A toy robot's left forearm, with its fist, is split lengthwise. You design the half that faces the body.

The datum is the elbow axis on the split plane.
- At the elbow the upper arm ends in a flat tongue, 4.4 mm thick and 11.6 across, centred on the split plane. The forearm turns 60° on it by hand and must stay put.
- The outer half has a 4.4 mm boss through the tongue, which ends 1.8 mm past the split plane.
- A second boss of the outer half ends on the split plane, 20.5 below the elbow, with a 4 mm spigot 0.8 long.
- Each takes a 2 mm tapping screw from this side, head 3.8 across.
- The thigh lies 11.5 mm inward. When the arm hangs straight, the hand is beside the calf, whose wheel arch lies only about 4 mm inward, 42 below the elbow. The tyre in that arch begins 44 below the elbow and stands out about 2 mm past the split plane.
- The shoulder, 40.5 above the elbow, turns in clicks and gives way at about 35 N mm.
- Sideways push on the hand: 10 N, 44 below the elbow.
- The fist should look as if it could grip a rod. 100,000 a year.

Friction has to hold the pose, so the elbow is a clamp. This half has a round ear, 13 mm across, that lies on the tongue. The outer half's boss ends 0.4 mm short of it, so the elbow screw squeezes the tongue and does not bottom out. Its head bears on 1.6 mm of plastic. The sideways push brings 10 × 44 = 440 N mm to the elbow, and the wide ear spreads that over the tongue.

The second screw closes the shell. A 4.1 mm socket takes the spigot and lines up the halves, and a well leads the driver in.

Walls are 1.3 mm ABS, and the half draws toward the body. It reaches about 8 mm inward, clear of the thigh. It does not clear the calf: the knuckles reach 6.6 mm inward, so with the arm hanging straight they overlap the wheel arch by about 2.5 mm. The fingertips, 47 below the elbow, also reach 47 − 44 = 3 mm down into the tyre, so thinner knuckles alone would not clear it. The stride then pushes the arm aside over its click, with 35 / (40.5 + 42) = 0.4 N. Four jointed fingers and a thumb close round a rectangular opening, part of which lies in each half. Its faces lean, so that the mould can shut off through it without a slide.

The model, in CadQuery:

```python
"""Forearm inner."""

from math import atan2, copysign, cos, degrees, radians, sin, tan
import cadquery as cq

WALL, DRAFT = 1.3, 1.5
SKIN = 0
INNER = -1
FRONT = -1
CLEAR, BOSS, WELL, WELL_BOSS = 2.3, 4.4, 4.4, 6.8
SPIGOT, SEAT = 0.8, 2.3  # a boss enters its socket by SPIGOT; the head bears SEAT from the seam
SOCKET_D = BOSS - 0.3
TONGUE = 2.2
EAR = 6.5
ELBOW_SEAT = TONGUE + 1.6
FOREARM_SCREW = (0, -20.5)


def spot(axis, u, v, w):
    """The point (u, v) of a view along axis, at w on that axis."""
    return cq.Vector(*{"x": (w, u, v), "y": (u, w, v), "z": (u, v, w)}[axis])


def oblong(u0, u1, v0, v1):
    return [(u0, v0), (u1, v0), (u1, v1), (u0, v1)]


def polar(r, angle, about=(0, 0)):
    return about[0] + r * cos(radians(angle)), about[1] + r * sin(radians(angle))


def bearing(a, b):
    return degrees(atan2(b[1] - a[1], b[0] - a[0]))


def anticlockwise(points):
    return points if sum(a[0] * b[1] - a[1] * b[0] for a, b in zip(points, points[1:] + points[:1])) > 0 else points[::-1]


def outline(plane, points, grow=0):
    """A closed wire on plane through points (u, v) or (u, v, corner radius), grown outward."""
    points, corners, edges = anticlockwise(points), [], []
    for before, here, after in zip(points[-1:] + points[:-1], points, points[1:] + points[:1]):
        way = bearing(before, here)
        turn = (bearing(here, after) - way + 180) % 360 - 180
        tip = polar(grow / cos(radians(turn / 2)), way - 90 + turn / 2, here)
        r = max(here[2] + grow * copysign(1, turn), 0.1) if here[2:] and here[2] else 0
        run = r * tan(radians(abs(turn) / 2))
        corners.append((cq.Vector(*polar(-run, way, tip), 0), cq.Vector(*polar(1, way), 0),
                        cq.Vector(*polar(run, way + turn, tip), 0)))
    for (start, way, end), following in zip(corners, corners[1:] + corners[:1]):
        if (end - start).Length > 1e-6:
            edges.append(cq.Edge.makeTangentArc(start, way, end))
        edges.append(cq.Edge.makeLine(end, following[0]))
    return cq.Wire.assembleEdges(edges).moved(cq.Location(plane))


def peg(at, d, a, b, draft=0):
    """A round along x of diameter d at a that runs to b, leaning in by draft."""
    place = cq.Location(cq.Plane((a, *at), (0, 0.6, 0.8), (copysign(1, b - a), 0, 0)))
    length = abs(b - a)
    if not draft:
        return cq.Solid.makeCylinder(d / 2, length).moved(place)
    return cq.Solid.makeCone(d / 2, d / 2 - length * tan(radians(draft)), length).moved(place)


def spindle(at, half, r):
    """A rounded rib that lies along x."""
    plane = cq.Plane((0, *at), (0, 0.6, 0.8), (0, 0.8, -0.6))
    profile = [(0, -half), (0.85 * r, -half, 0.7 * r), (r, 0), (0.85 * r, half, 0.7 * r), (0, half)]
    return cq.Workplane(plane).add(outline(plane, profile)).toPending().revolve(360, (0, 0, 0), (0, 1, 0)).val()


def walls(axis, points, way=0, lean=DRAFT, at=0):
    """The planes along the sides of a convex outline that lies at `at`; they lean in toward `way`."""
    points, planes = anticlockwise(points), []
    for a, b in zip(points, points[1:] + points[:1]):
        normal = spot(axis, *polar(1, bearing(a, b) - 90), way * tan(radians(lean))).normalized()
        planes.append((normal, normal.dot(spot(axis, *a, at))))
    return planes


def facets(planes, depth=SKIN, r=0):
    """The solid inside planes, or what lies depth under its skin, with edges rounded by r."""
    planes, faces = [(n, d - max(depth, r)) for n, d in planes], []
    for normal, distance in planes:
        middle = normal * distance
        u = normal.cross(cq.Vector(0.36, 0.48, 0.8)).normalized() * 900
        v = normal.cross(u)
        ring = [middle + u, middle + v, middle - u, middle - v]
        for n, d in planes:
            if n is not normal:
                heights, cut = [n.dot(p) - d for p in ring], []
                for p, q, hp, hq in zip(ring, ring[1:] + ring[:1], heights, heights[1:] + heights[:1]):
                    cut += [p] * (hp <= 0) + ([p + (q - p) * (hp / (hp - hq))] if hp * hq < 0 else [])
                ring = [p for p, q in zip(cut, cut[1:] + cut[:1]) if (p - q).Length > 1e-5]
        if len(ring) > 2:
            faces.append(cq.Face.makeFromWires(cq.Wire.makePolygon(ring, close=True)))
    core = cq.Solid.makeSolid(cq.Shell.makeShell(faces))
    if r <= depth + 0.2:
        return core
    # the outer skin of a shell grown around the core
    skins = core.shell([], r - depth).Shells()
    return cq.Solid.makeSolid(max(skins, key=lambda s: s.Area()))


def elbow_ear(wide):
    points = [(-3.4, -8.5), (EAR - 0.3, -8.5), (EAR, EAR, EAR - 0.2), (-EAR, EAR, EAR - 0.2), (-EAR, -3.4, 6), (-3.4, -5.4)]
    return cq.Solid.makeLoft([
        outline(cq.Plane.named("YZ", (-TONGUE, 0, 0)), points),
        outline(cq.Plane.named("YZ", (-wide, 0, 0)), points, -(wide - TONGUE) * tan(radians(2))),
    ], True)


def fist_bodies(depth):
    arm = walls("x", [(-6.8, -6), (-8.4, -11), (-8.8, -31), (-7, -34), (6.4, -34), (8, -11), (6.8, -6)], INNER, 3)
    arm += walls("y", [(3, 0), (-7.2, 0), (-3.8, -36), (3, -36)])
    hand = walls("x", [(-7.4, -29.5), (-9.6, -34), (-9.6, -43), (-8, -44.6), (7, -44.6), (8.2, -42), (8.2, -34), (6, -29.5)],
                 INNER, 3)
    hand += walls("y", [(3, -28), (-4.4, -28), (-5.6, -41), (-4, -46), (3, -46)])
    return facets(arm, depth, 1.3), facets(hand, depth, 1.4)


def fist_opening():
    plane = cq.Plane.named("XZ", (0, 12, 0))
    points = [(-1.2, -34.8, 0.3), (0, -34.7), (3.5, -34.9, 0.3), (3.5, -41.9, 0.3), (0, -42.1), (-1.2, -42, 0.3)]
    return cq.Workplane(plane).add(outline(plane, points)).toPending().extrude(24).val()


knuckle, joint, wide = 6.6, 3.2, 7.8
fingers = []
for y in (-7.6, -3.1, 1.4, 5.9):
    tip = -47.2 + abs(y + 1) * 0.1
    fingers.append(facets(walls("x", oblong(y - 2.3, y + 2.3, tip, -39), INNER, 1.5) + walls("y", [
        (3, -50), (2 - joint, -49), (-joint, -46), (-joint, -38), (3, -38)]), r=1.9))
    fingers.append(facets(walls("x", oblong(y - 2.05, y + 2.05, tip + 0.5, -39.3), INNER, 1.5) + walls("y", [
        (3, -50), (5 - knuckle, -48.4), (1.6 - knuckle, -45.6), (-knuckle, -42.6), (-knuckle, -38), (3, -38)]), r=1.6))
plate = facets(walls("y", [(0, -25.4), (4.6, -25.2), (5.3, -12.4), (0, -12.2), (-5.3, -12.4), (-4.6, -25.2)], FRONT, 30, -8.4)
               + walls("z", [(0, -9.5), (7, -9.1), (7, -7.4), (-7, -7.4), (-7, -9.1)]), r=0.3)
details = fingers + [plate] + [spindle((-9.3, z), 2.5, 0.6) for z in (-16.4, -19.4)]
details += [facets(walls("x", oblong(-4.6, 4, -30, -9), INNER, 15, -5.4)
                   + walls("y", [(-7.6, -8), (-5.3, -31), (-3.5, -31), (-5.8, -8)]), r=0.4)]
details += [facets(walls("x", oblong(-8.6, -2.4, z - 1.4, z + 1.4), INNER, 3, -4) + walls("y", oblong(x, -3.6, -50, 0)), r=1)
            for x, z in ((-5.8, -34.6), (-6.2, -37.2))]
dish = peg((0, 0), 8.4, -6, -10, -12)

# The elbow's screw squeezes the upper arm's tongue between the two ears; a second screw shuts the shell.
arm, hand = fist_bodies(SKIN)
body = arm.fuse(hand, elbow_ear(wide)).clean()
body = body.fuse(*details).clean()

arm_room, hand_room = fist_bodies(WALL)
post = peg(FOREARM_SCREW, WELL_BOSS, 0, -40, -0.5)
body = body.cut(*arm_room.fuse(hand_room).clean().cut(post).Solids()).clean()

other_half = cq.Workplane("YZ").rect(200, 200).extrude(50).val()
body = body.cut(other_half).clean()

holes = [
    # the socket for the other half's boss, the screw's hole and its well
    peg(FOREARM_SCREW, SOCKET_D, 1, -SPIGOT),
    peg(FOREARM_SCREW, CLEAR, 0, -4.5),
    peg(FOREARM_SCREW, WELL, -SEAT, -SEAT - 40, -0.7),
    # the elbow's screw
    peg((0, 0), WELL, -ELBOW_SEAT, -ELBOW_SEAT - 40, -0.7),
    peg((0, 0), CLEAR, 0, -5),
]
body = body.cut(*holes, fist_opening(), dish).clean()

result = cq.Workplane(obj=body)
```
